This shaft carries a belt pulley's torque, 6 N m steady and 12 N m at peak, into the end of a scrubbing roller at 750 rpm, in dirty water with detergent; 600 are needed a year. From the inner face of its inner bearing, outward, two 6002 bearings (15 × 32 × 9 mm) with a sleeve between their inner rings fill 0 to 34 mm, and a pulley with a 15 mm bore and a 5 × 5 × 16 mm key fills 34 to 58 mm, its belt centred at 48 mm. On the inward side the roller's socket, 30.1 mm wide, runs from 3 to 19 mm, has a cross slot 6.2 mm wide and 44 mm long, must slide off by hand and floats 2 mm each way.

One turned piece of stainless 304 does it, since its head stands in the water. The head is 30 mm across and 16 mm long, chamfered to find the socket, and ends 2 mm short of the socket's floor for the float. A 6 mm cross hole takes a 40 mm pin, whose ends drive the roller by its slot and let it slide off.

A 19 mm shoulder bears on the inner ring only. From there the shaft is 15 mm to its end, which stops 0.3 mm inside the pulley's face. An M6 screw with a washer in that end then clamps pulley, rings and sleeve against the shoulder.

At 12 N m the belt pulls 343 N, 18.5 mm outside the outer bearing's middle: 19 MPa in bending, before belt tension, and 18 MPa in torsion. The keyway is 3 mm deep and starts beyond the bearing; the 12 mm core that it leaves sees 35 MPa in torsion.

The part in FreeCAD (millimetres):

```python
"""Drive spindle of a roller. z points outward, to the pulley, and the inner face of the inner bearing is at z = -28."""

import FreeCAD as App
import Part
from FreeCAD import Vector

AFT = Vector(1, 0, 0)
UP = Vector(0, 0, 1)
PITCH = {3: 0.5, 4: 0.7, 5: 0.8, 6: 1, 8: 1.25, 10: 1.5}
ROLLER_CARTRIDGE = ((15, 32, 9), 40, 34, 64, 52, (30, 16))
SPINDLE_BEARING, _, HOUSING_L, _, _, SPINDLE_HEAD = ROLLER_CARTRIDGE
FLANGE_T = 6
PULLEY_SEAT = 24
DRIVE_PIN = (6, 40)
KEY = (16, 5, 3)
DRIVE_PIN_Z, KEY_Z = FLANGE_T - HOUSING_L - 1 - SPINDLE_HEAD[1] / 2, FLANGE_T + PULLEY_SEAT / 2


def place(point, way=UP):
    """A place whose z axis points along way."""
    return App.Placement(Vector(*point), App.Rotation(UP, way))


def bores(part, d, depth, places, above=0):
    """Holes in the part, down each place's z axis."""
    hole = Part.makeCylinder(d / 2, depth + above, Vector(0, 0, -depth))
    return part.cut([hole.transformed(p.toMatrix()) for p in places])


def tapped(part, d, depth, places, spare=3):
    """Blind tapped holes in the part: the thread, and its drill some spare pitches deeper."""
    core, end = (d - PITCH[d]) / 2, depth + spare * PITCH[d]
    hole = spin((0, 0), (d / 2, 0), (d / 2, -depth), (core, -depth), (core, -end), (0, -end - 0.6 * core))
    return part.cut([hole.transformed(p.toMatrix()) for p in places])


def spin(*profile):
    """Revolves a profile of (radius, z) about z."""
    points = [Vector(r, 0, z) for r, z in profile]
    face = Part.Face(Part.makePolygon(points + points[:1]))
    return Part.makeSolid(face.revolve(Vector(0, 0, 0), UP, 360))


def spindle_profile(cartridge, extra=0):
    bearing, _, length, _, _, (head_d, head_l) = cartridge
    seat, head, r = FLANGE_T - length, head_d / 2, bearing[0] / 2
    foot, end = seat - 1 - head_l, FLANGE_T + extra - 0.3
    return ((head - 1, foot), (head, foot + 1), (head, seat - 1), (r + 2, seat - 1), (r + 2, seat), (r, seat), (r, end - 0.6), (r - 0.6, end))


keyed = True

profile = spindle_profile(ROLLER_CARTRIDGE, PULLEY_SEAT * keyed)
spindle = spin((0, profile[0][1]), *profile, (0, profile[-1][1]))
spindle = tapped(spindle, 6, 13, [place((0, 0, profile[-1][1]))])
spindle = bores(spindle, DRIVE_PIN[0], SPINDLE_HEAD[0] + 1, [place((SPINDLE_HEAD[0] / 2, 0, DRIVE_PIN_Z), AFT)], above=1)
if keyed:
    # DIN 6885 key 5 x 5 x 16
    floor, r = SPINDLE_BEARING[0] / 2 - KEY[2], KEY[1] / 2
    low, high = KEY_Z - KEY[0] / 2, KEY_Z + KEY[0] / 2
    a, b = Vector(floor, r, low + r), Vector(floor, r, high - r)
    c, d = Vector(floor, -r, high - r), Vector(floor, -r, low + r)
    slot = Part.Wire([
        Part.LineSegment(a, b).toShape(),
        Part.Arc(b, Vector(floor, 0, high), c).toShape(),
        Part.LineSegment(c, d).toShape(),
        Part.Arc(d, Vector(floor, 0, low), a).toShape(),
    ])
    spindle = spindle.cut(Part.Face(slot).extrude(AFT * (KEY[2] + 1)))

result = spindle
Part.show(result)
```
